Behind a drone's camera gimbal a small circuit board needs a lid. The datum is the board's aft face, on the roll axis. The board is 24.8 mm wide and reaches from 22.6 mm below the axis to 6.6 mm above it; parts stand on that aft face, which lies flush with the carrier's, 0.4 mm away all round. Two 1.6 mm thread-forming screws come through the board from the front, 9.6 mm to either side and 19.8 mm below the axis, and reach 4.7 mm past it. The lid must also hold the board against its carrier. A plate lies 7 mm behind the datum, and the gimbal sways on soft dampers, so keep 1.5 mm free. Two of these, 8.4 mm across, sit 13.4 mm to either side and 13.6 mm up. A cable plug with six leads, 1 mm apart, goes in from above at the middle. Yearly need: 20,000.

This is a light lid with no load but its screws, so I mould it in PC-ABS with 1.2 mm walls.

It is 5 mm deep. That leaves 2 mm to the plate behind for the gimbal's sway, and 3.8 mm inside for the board's parts. The room inside is 0.5 mm larger than the board all round. The upper edge stays about 1 mm below the two dampers.

Two bosses, 3.6 mm across, stand on the board at its screws. The screws form their own threads in 1.25 mm holes and pull lid, board and carrier together, so the board needs no fixings of its own. The holes go right through, since the screws end only 0.3 mm short of the lid's back. An opening 9 mm wide, through the top edge and the upper part of the back, lets the plug in. Inside, the floor meets the walls in a 0.6 mm radius, while the feet of the bosses are sharp. The walls lean 1° for draft.

The part in build123d (millimetres):

```python
"""Carrier cover. The origin lies on the roll axis in the board's aft face; y points up and z forward."""

import functools
import math
from build123d import *

WALL = 1.3
DRAFT = 1
COVE = 0.6
SMALL_PILOT = 1.25
SMALL_BOSS = 3.6
GIMBAL_BOARD = [(12.4, -22.6, 2), (12.4, 6.6, 2)]
CARRIER_SCREWS, COVER_DEPTH = [(9.6, -19.8), (-9.6, -19.8)], 5
CUT = Mode.SUBTRACT


def tan(degrees):
    return math.tan(math.radians(degrees))


def flipped(outline, side=-1):
    return [(side * u, *rest) for u, *rest in outline]


def both(half):
    return [*half, *flipped(half)[::-1]]


def rect(width, height, radius=0.0, u=0.0, v=0.0):
    return [(u + a * width / 2, v + b * height / 2, radius) for a, b in ((1, -1), (1, 1), (-1, 1), (-1, -1))]


def span(u0, u1, v0, v1, radius=0.0):
    return rect(abs(u1 - u0), abs(v1 - v0), radius, (u0 + u1) / 2, (v0 + v1) / 2)


def sketch(outline, z=0.0, inset=0.0, at=Plane.XY):
    """The outline as a face at height z over a plane, moved inward by inset, with its corners rounded."""
    corners = [(Vector(c[0], c[1], z), c[2] if len(c) > 2 else 0) for c in outline]
    if sum(a.cross(b).Z for (a, _), (b, _) in zip(corners, corners[1:] + corners[:1])) < 0:
        corners.reverse()
    turns = []
    for k, (point, radius) in enumerate(corners):
        come, go = (point - corners[k - 1][0]).normalized(), (corners[(k + 1) % len(corners)][0] - point).normalized()
        point += Vector(-come.Y - go.Y, come.X + go.X) * (inset / (1 + come.dot(go)))
        turn = math.atan2(come.cross(go).Z, come.dot(go))
        if radius:
            radius = max(radius - inset * math.copysign(1, turn), 0.3)
            reach, bulge = radius * abs(math.tan(turn / 2)), radius / math.cos(turn / 2) - radius
            turns.append([point - come * reach, point + (go - come).normalized() * bulge, point + go * reach])
        else:
            turns.append([point])
    edges = []
    for this, following in zip(turns, turns[1:] + turns[:1]):
        edges += [Edge.make_three_point_arc(*this)] if len(this) > 1 else []
        edges += [Edge.make_line(this[-1], following[0])] if (this[-1] - following[0]).length > 1e-6 else []
    return at * Face(Wire(edges))


def tower(levels, inset=0.0, at=Plane.XY, mode=Mode.ADD):
    """Straight faces between outlines: levels of (z, outline) or (z, outline, its own inset)."""
    return loft([sketch(outline, z, inset + sum(more), at) for z, outline, *more in levels], ruled=True, mode=mode)


def pad(outline, z0, z1, draft=0.0, inset=0.0, at=Plane.XY, mode=Mode.ADD):
    """The outline raised from z0 to z1; it narrows by the draft on its way."""
    if draft:
        return tower([(z0, outline), (z1, outline, abs(z1 - z0) * tan(draft))], inset, at, mode)
    return extrude(sketch(outline, z0, inset, at), z1 - z0, dir=at.z_dir, mode=mode)


def bosses(spots, diameter, z0, z1, draft=0.0, at=Plane.XY, mode=Mode.ADD):
    """Round pads of that diameter at z0; they narrow by the draft on their way to z1."""
    way, length = (0, 0, math.copysign(1, z1 - z0)), abs(z1 - z0)
    cone = lambda place: Solid.make_cone(diameter / 2, diameter / 2 - length * tan(draft), length, place)
    pin = lambda place: Solid.make_cylinder(diameter / 2, length, place)
    add([at * (cone if draft else pin)(Plane((u, v, z0), z_dir=way)) for u, v in spots], mode=mode)


holes = functools.partial(bosses, mode=CUT)
pocket = functools.partial(pad, mode=CUT)


def edges_at(shape, *heights):
    """The edges that lie flat at those heights."""
    return [edge for edge in shape.edges() if any(all(abs((edge @ t).Z - z) < 0.01 for t in (0, 0.5, 1)) for z in heights)]


def cover_room(inset=WALL - 0.1, mode=CUT):
    pad(both(GIMBAL_BOARD), 1 - inset / WALL, inset - COVER_DEPTH, DRAFT, inset - 1.7, mode=mode)


with BuildPart() as cover:
    pad(both(GIMBAL_BOARD), 0, -COVER_DEPTH, DRAFT, -1.7)
    cover_room()
    fillet(edges_at(cover, WALL - 0.1 - COVER_DEPTH), COVE)
    bosses(CARRIER_SCREWS, SMALL_BOSS, 0, 0.5 - COVER_DEPTH, -DRAFT)
    holes(CARRIER_SCREWS, SMALL_PILOT, 0, -COVER_DEPTH)
    pocket(span(-4.5, 4.5, 1, 12, 1.5), 0, -COVER_DEPTH, -DRAFT)  # the plug goes in from above

result = cover.part
```
